An indoor transport robot needs its deck, on which people set a box of up to 20 kg with a base of 240 × 280 mm that must not slide off; 100 are needed a year. Measured from the deck's upper face and the robot's middle, with y to the back, a flat metal plate 18 mm down can take the load, the side wall ends 22 mm down on a 281 mm radius with flats at x = ±265 mm, and the front cover begins at y = −228 mm, its edge slanting back by 22° from upright on the way down. Handle feet of 12 mm with 15 mm rims stand at x = ±169, y = −70 and 80 mm, four 22 mm panel buttons sit at x = 222, y = −82 to 23 mm in steps of 35, and a stop-button housing 85 mm wide fills the rear rim from y = 245.5 mm back.

The box needs a rim round it and firm support below. I sink a tray 15 mm deep; with 3 mm of sheet, its underside lands exactly on the plate 18 mm down, so the plastic carries no bending.

At 100 a year, ABS sheet thermoformed over a simple tool is enough. The piece is only 22 mm deep, which keeps the sheet from thinning much. The tray measures 300 × 340 mm at the top, with 45° walls and 7 mm blends that the sheet can follow; a flat floor of 264 × 304 mm remains for the box. The outer shoulder has a 10 mm radius.

The openings are cut after forming. The foot holes are 13 mm, so the 12 mm feet can float until they are tightened while their rims still cover the edge. The buttons get 22.3 mm holes. The rear bay is 88 mm wide, 1.5 mm clear of the housing on each side.

The model, in CadQuery:

```python
"""Top cover. The deck with its tray and shoulder: a shallow forming.

The origin is on the floor under the robot's middle, so the deck's upper face lies at z = 435."""

import math
import cadquery as cq

SIDES = (1, -1)
RADIUS, HALF_WIDTH, CREASE_R = 286, 270, 25
BELT = 128  # height of the seam round the body, at the side wall's foot
TOP = 435
SHOULDER_R = 10
SEAM = 1.5
WALL = 3
DRAFT = 1  # the walls lean in toward the top by this angle
TRAY_W, TRAY_L, TRAY_DEPTH, TRAY_R, TRAY_SLOPE, TRAY_BLEND = 300, 340, 15, 22, 45, 7
BAY_W, BAY_Y, BAY_R = 88, 244, 22  # the bay in the rear rim
JOINT_Z = TOP - 22
SPLIT_Y, SPLIT_LEAN = -228, 22  # the seam behind the front cover: where it crosses the deck, and its slant
HANDLE_X = 169
HANDLE_SPAN = 150
HANDLE_Y = 5
HANDLE_LEGS = [(s * HANDLE_X, HANDLE_Y + e * HANDLE_SPAN / 2) for s in SIDES for e in SIDES]
FOOT_SHANK = 12
FOOT_HOLE = FOOT_SHANK + 1
BUTTON_X, BUTTON_Y, BUTTON_PITCH = 222, -82, 35
BUTTONS = [(BUTTON_X, BUTTON_Y + k * BUTTON_PITCH) for k in range(4)]
PANEL_HOLE = 22.3


def tan(angle):
    return math.tan(math.radians(angle))


def plan(inset=0):
    """The body's outline at the belt."""
    return (
        cq.Sketch()
        .circle(RADIUS - inset)
        .rect(2 * (HALF_WIDTH - inset), 4 * RADIUS, mode="i")
        .vertices()
        .fillet(CREASE_R - inset)
    )


def sink(body, inset, width, length, depth, corner, slope, blend):
    """Sinks a tray with sloping, blended walls into the deck; inset gives the underside of the same tray."""
    grow, deck = inset * tan(slope / 2), TOP - inset
    outline = (
        cq.Sketch()
        .rect(width + 2 * grow, length + 2 * grow)
        .vertices()
        .fillet(corner + grow)
    )
    tray = (
        cq.Workplane("XY", origin=(0, 0, deck))
        .placeSketch(outline)
        .extrude(-depth, taper=90 - slope)
    )

    def edges_at(z):
        x, y = width / 2 + 20, length / 2 + 20
        return cq.selectors.BoxSelector((-x, -y, z - 0.1), (x, y, z + 0.1), boundingbox=True)

    return (
        body.cut(tray)
        .edges(edges_at(deck))
        .fillet(blend - inset)
        .edges(edges_at(deck - depth))
        .fillet(blend + inset)
    )


def upper_skin(inset=0):
    """The drum with its deck, the tray and the shoulder."""
    body = (
        cq.Workplane("XY", origin=(0, 0, BELT))
        .placeSketch(plan(inset))
        .extrude(TOP - inset - BELT, taper=DRAFT)
        .faces(">Z")
        .edges()
        .fillet(SHOULDER_R - inset)
    )
    return sink(body, inset, TRAY_W, TRAY_L, TRAY_DEPTH, TRAY_R, TRAY_SLOPE, TRAY_BLEND)


def split_y(z):
    """The middle of the slanted seam at height z."""
    return SPLIT_Y + (TOP - z) * tan(SPLIT_LEAN)


def top_cover_side():
    """The top cover from the side, in y and z."""
    back = RADIUS + 10
    edge = lambda z: (split_y(z) + SEAM / 2, z)
    return [
        edge(JOINT_Z),
        (back, JOINT_Z),
        (back, TOP + 10),
        (edge(TOP - WALL)[0], TOP + 10),
        edge(TOP - WALL),
    ]


side = cq.Workplane("YZ").polyline(top_cover_side()).close().extrude(RADIUS, both=True)

bay = (
    cq.Workplane("XY", origin=(0, BAY_Y + BAY_W / 2, JOINT_Z))
    .rect(BAY_W, BAY_W)
    .extrude(TOP - JOINT_Z)
    .edges("|Z")
    .fillet(BAY_R)
)

holes = (
    cq.Workplane("XY", origin=(0, 0, JOINT_Z))
    .pushPoints(HANDLE_LEGS)
    .circle(FOOT_HOLE / 2)
    .pushPoints(BUTTONS)
    .circle(PANEL_HOLE / 2)
    .extrude(TOP - JOINT_Z)
)

result = upper_skin().cut(upper_skin(WALL)).intersect(side).cut(bay).cut(holes)
```
